Rotor shaft for a flameproof 6.2 kW servo motor, 75 N m at peak, 2,000 rpm, 200 a year. All positions are from the motor's mounting face, plus toward the rear.

- Coupling: bore 35, shrunk on from -26.3 to -3, with a 10 × 8 × 25 key. Inside the coupling there is room as far as -30.5.
- Lip seal 38 × 62 × 7, from -2 to 5.
- Flameproof bore 38.2, from 5 to 20. It needs 0.2 mm of play in diameter.
- Front ball bearing 40 × 80 × 18, from 21 to 39.
- Rotor: bore 45, pressed on from the rear, from 54 to 180.
- Rear ball bearing 25 × 52 × 15, from 256 to 271.
- Cap bore 22, from 275.5 to the shaft's end at 314, and wider between the bearing and there.
- On that end a magnet holder is bonded, with a stem 8.04 across and 1.2 long. It must run true.

Torque hardly matters here: 75 N m in the 35 mm nose makes about 14 MPa, even less the keyseat's depth. The parts that slide on from each end set the diameters.

From the nose they rise: 35.04 for the shrunk coupling, 38 under the seal and through the flameproof bore, 40.012 for the front bearing. A 48 mm collar between 39 and 54 stops that bearing on one side and the rotor on the other. Behind it they fall: 45.04 for the rotor, 32, 25.012 for the rear bearing, and 16 through the cap.

The step up to 38 has only a 0.5 mm chamfer, which starts at 37 mm and can catch the seal's lip. So the seal must go on before the key and the coupling, over a thin tapered sleeve, 38 mm outside, that covers the nose and butts on the step.

It is turned from 42CrMo4, which can be induction-hardened just where the seal rubs, and ground on its seats.

The rear end has a pocket 8.1 across and 1.5 deep for the holder's stem, with 0.3 mm below it for adhesive. A 60° centre hole in the pocket's floor and another in the nose's end, each 4 mm across and 3.5 mm deep, support the shaft for turning and grinding. With the rear one alone, the nose would have to be held in a chuck, and the seats couldn't all be ground in one setting.

The model, in build123d:

```python
"""Traction shaft."""

import math
from collections import namedtuple
from build123d import *

Turned = namedtuple("Turned", "outside inside grooves edge", defaults=((), (), 0.5))  # (diameter, z) points; grooves (root diameter, z, width); lead-in chamfer
Holes = namedtuple("Holes", "kind size at way depth through sunk pitch", defaults=(0,))
Motor = namedtuple("Motor", "frame flange_side flange_t flange_corner pilot pcd screw side length fins fin_depth ribs tie_r tie cap_t cap_corner "
                            "bore shrink stack overhang rotor_d rotor_bore shaft fit nose key seal bearing access thread gland_z lead")
UP, DOWN = (0, 0, 1), (0, 0, -1)
CLEAR = {3: 3.4, 4: 4.5, 5: 5.5, 6: 6.6, 8: 9, 10: 11, 12: 13.5, 16: 17.5}  # ISO 273 medium
COUNTERBORE = {3: 6.5, 4: 8, 5: 10, 6: 11, 8: 15, 10: 18, 12: 20, 16: 26}
COUNTERSINK = 2.24  # ISO 10642 head, times the size
CENTRE_DEPTH = 3.5  # of a 60 degree centre hole
PRESS = 0.04
SEAT_FIT = 0.012
FLAME_L = 15


def steps(start, *rows):
    """The points of a stepped round from z = start, given as (diameter, z where it ends)."""
    starts = [start, *(z for _, z in rows)]
    return [point for (d, z), z0 in zip(rows, starts) for point in ((d, z0), (d, z))]


TRACTION = Motor(frame=176, flange_side=174, flange_t=22, flange_corner=10, pilot=114.3, pcd=200, screw=12, side=172, length=251, fins=19, fin_depth=3, ribs=3,
                 tie_r=89, tie=6, cap_t=24, cap_corner=22, bore=156, shrink=0.2, stack=(54, 180), overhang=14, rotor_d=96, rotor_bore=45,
                 shaft=35, fit=PRESS, nose=30, key=(10, 8, 25, 5, 3.3), seal=(38, 62, 7), bearing=(40, 80, 18), access=13, thread=36, gland_z=235, lead=12)
REAR_BEARING = (25, 52, 15)
STUB_D = 16
REGISTER_L = 17
HOLDER_L = 6
STANDOFF_L = 10
MAGNET_D = 8
MAGNET_T = 3
MAGNET_GAP = 2.5


def contours(part):
    """The outside and the inside of a turned piece from low z to high, with a lead-in on every outer corner."""
    inside = part.inside or [(0, part.outside[0][1]), (0, part.outside[-1][1])]
    loop = [Vector(d / 2, z) for d, z in (*part.outside, *inside[::-1])]
    sides = ([], [])
    for k, point in enumerate(loop):
        before, after = loop[k - 1] - point, loop[(k + 1) % len(loop)] - point
        size = min(part.edge, 0.45 * before.length, 0.45 * after.length)
        square = before.normalized().cross(after.normalized()).Z < -0.999 and point.X > 0 and size > 0.1
        cut = [point + before.normalized() * size, point + after.normalized() * size] if square else [point]
        sides[k >= len(part.outside)].extend((2 * p.X, p.Y) for p in cut)
    return sides[0], sides[1][::-1]


def section(part):
    """Half the section of a turned piece, to revolve about z."""
    outside, inside = contours(part)
    with BuildSketch(Plane.XZ) as half:
        Polygon(*[(d / 2, z) for d, z in outside + inside[::-1]], align=None)
        for root, z, width in part.grooves:
            with Locations((root / 2, z)):
                Rectangle(10, width, align=(Align.MIN, Align.MIN), mode=Mode.SUBTRACT)
    return half.sketch


def core_d(size, pitch):
    """The tap drill."""
    return round(size - pitch + 0.01, 1)


def ream_drill(size):
    return round(size - 0.2, 1)


def sink(d, depth):
    Cylinder(d / 2, depth, align=(Align.CENTER, Align.CENTER, Align.MAX), mode=Mode.SUBTRACT)


def mouths(holes, down=0):
    """Where each hole starts, with z pointing out of it."""
    way = Vector(holes.way)
    return [Plane(Vector(p) + way * down, z_dir=-way).location for p in holes.at]


def drill(*patterns):
    """Cuts hole patterns into the part that is being built."""
    for holes in patterns:
        with Locations(*mouths(holes)):
            sink(CLEAR[holes.size] if holes.kind in ("clear", "sink") else holes.size, holes.depth)
            if holes.kind == "tap" and not holes.through:
                sink(core_d(holes.size, holes.pitch), holes.depth + 3 * holes.pitch)
            if holes.kind == "ream" and not holes.through:
                sink(ream_drill(holes.size), holes.depth + 1)
            if holes.sunk:
                sink(COUNTERBORE[holes.size] if holes.kind == "clear" else CLEAR[holes.size], holes.sunk)
            if holes.kind == "sink":
                top = COUNTERSINK * holes.size / 2
                Cone(1, top, top - 1, align=(Align.CENTER, Align.CENTER, Align.MAX), mode=Mode.SUBTRACT)


def key_floor(key, d, z):
    """The floor of a key's seat in a shaft of diameter d; it faces +x."""
    return Plane((d / 2 - key[3], 0, z), x_dir=UP, z_dir=(1, 0, 0))


def keyseat(key, d, z):
    with BuildSketch(key_floor(key, d, z)) as seat:
        SlotOverall(key[2], key[0])
    return seat.sketch


def seal_z(motor):
    """The floor of the shaft seal's seat in a motor's flange; the flame path and the front bearing lie behind it."""
    return motor.flange_t + REGISTER_L - motor.bearing[2] - 1 - FLAME_L


def neck_z(motor):
    """The shoulder behind a motor shaft's nose."""
    return seal_z(motor) - motor.seal[2] - 1


def rear(motor):
    """Where the housing ends and the rear cap begins."""
    return motor.flange_t + motor.length


def back(motor):
    """The rear cap's outer face."""
    return rear(motor) + motor.cap_t


def board_z(motor):
    """The encoder board's component side, which looks at the magnet."""
    return back(motor) + REGISTER_L + STANDOFF_L


def holder_z(motor):
    """The shaft's rear end."""
    return board_z(motor) - MAGNET_GAP - MAGNET_T / 2 - HOLDER_L


def shaft_blank(motor):
    front, back_seat, end = motor.flange_t + REGISTER_L, rear(motor) - REGISTER_L, holder_z(motor)
    return Turned(steps(-motor.nose, (motor.shaft + motor.fit, neck_z(motor)), (motor.seal[0], front - motor.bearing[2] - 0.5), (motor.bearing[0] + SEAT_FIT, front),
                        (motor.rotor_bore + 3, motor.stack[0]), (motor.rotor_bore + PRESS, motor.stack[1]), (min(motor.rotor_bore - 3, 32), back_seat),
                        (REAR_BEARING[0] + SEAT_FIT, back_seat + REAR_BEARING[2]), (STUB_D, end)))


def glue_seat(z):
    """For the magnet, or for its holder's stem."""
    return Holes("pocket", MAGNET_D + 0.1, [(0, 0, z)], DOWN, MAGNET_T / 2, False, 0)


def key_z(motor):
    return -motor.nose + 1.5 + motor.key[2] / 2


motor = TRACTION

with BuildPart() as shaft:
    revolve(section(shaft_blank(motor)), Axis.Z)
    extrude(keyseat(motor.key, motor.shaft, key_z(motor)), motor.key[3] + 1, mode=Mode.SUBTRACT)
    drill(glue_seat(holder_z(motor)))
    with Locations(*mouths(glue_seat(holder_z(motor)), MAGNET_T / 2), Plane((0, 0, -motor.nose), z_dir=DOWN).location):  # centre holes, to grind all seats in one setting
        Cone(0, CENTRE_DEPTH * math.tan(math.radians(30)), CENTRE_DEPTH, align=(Align.CENTER, Align.CENTER, Align.MAX), mode=Mode.SUBTRACT)

result = shaft.part
```
